- Closes the top of a swinging bearing hub on a workshop lifting arm and carries the socket through which the mains lead comes up.
- Datum: the hub's top face, 180 mm across, with a 156 mm mouth and four M5 threads, 10 mm deep, evenly spaced on a 168 mm circle.
- Below, the fixed spindle ends 3 mm under that face and must never be touched. Its bore is 64 mm.
- Socket: M20 × 1.5 with 12 mm of thread, on the hub's axis, sealed by its own flange on top.
- Loads: the pull of a plug and the twist of a 9 mm lead.
- Dust must stay out of the bearing; the hub is opened only for service.
- Yearly need: 200.

A round lid with one central thread is a lathe job, turned from a sawn slice of S355 and then drilled for its screws.

The spindle's end sets the underside. A spigot centres the cap in the hub's mouth, but it may only be 2 mm deep, which leaves 1 mm over the spindle. At 155.8 mm it drops into the 156 mouth without force.

The plate is 8 mm thick, so with the spigot the socket's thread has 10 mm of metal to hold in. That is enough to tap it directly and do without a nut underneath. M5 × 16 screws leave 8 mm in the hub's threads. The outside matches the hub's 180 mm, so no ledge collects dirt, and the flat rim closes metal to metal.

CAD program (CadQuery, mm):

```python
"""Hub cap."""

import cadquery as cq

CLEAR = {2: 2.4, 3: 3.4, 4: 4.5, 5: 5.5, 6: 6.6, 8: 9, 10: 11, 12: 13.5, 16: 17.5, 20: 22}
HUB_D = 180
HUB_MOUTH = 156
CAP_T, CAP_SPIGOT, CAP_CIRCLE = 8, 2, 168

spigot = HUB_MOUTH - 0.2
cap = (
    cq.Workplane("XY")
    .circle(HUB_D / 2)
    .extrude(CAP_T)
    .faces(">Z").edges().chamfer(1)
    .faces("<Z").edges().chamfer(0.5)
    .faces("<Z").workplane(origin=(0, 0, 0))
    .circle(spigot / 2)
    .extrude(CAP_SPIGOT)
    .faces("<Z").edges().chamfer(0.5)
    .faces(">Z").workplane(origin=(0, 0, CAP_T))
    .hole(20)  # M20 x 1.5 for the mains socket
    .faces(">Z").workplane(origin=(0, 0, CAP_T))
    .polarArray(CAP_CIRCLE / 2, 45, 360, 4)
    .hole(CLEAR[5])
)

result = cap
```
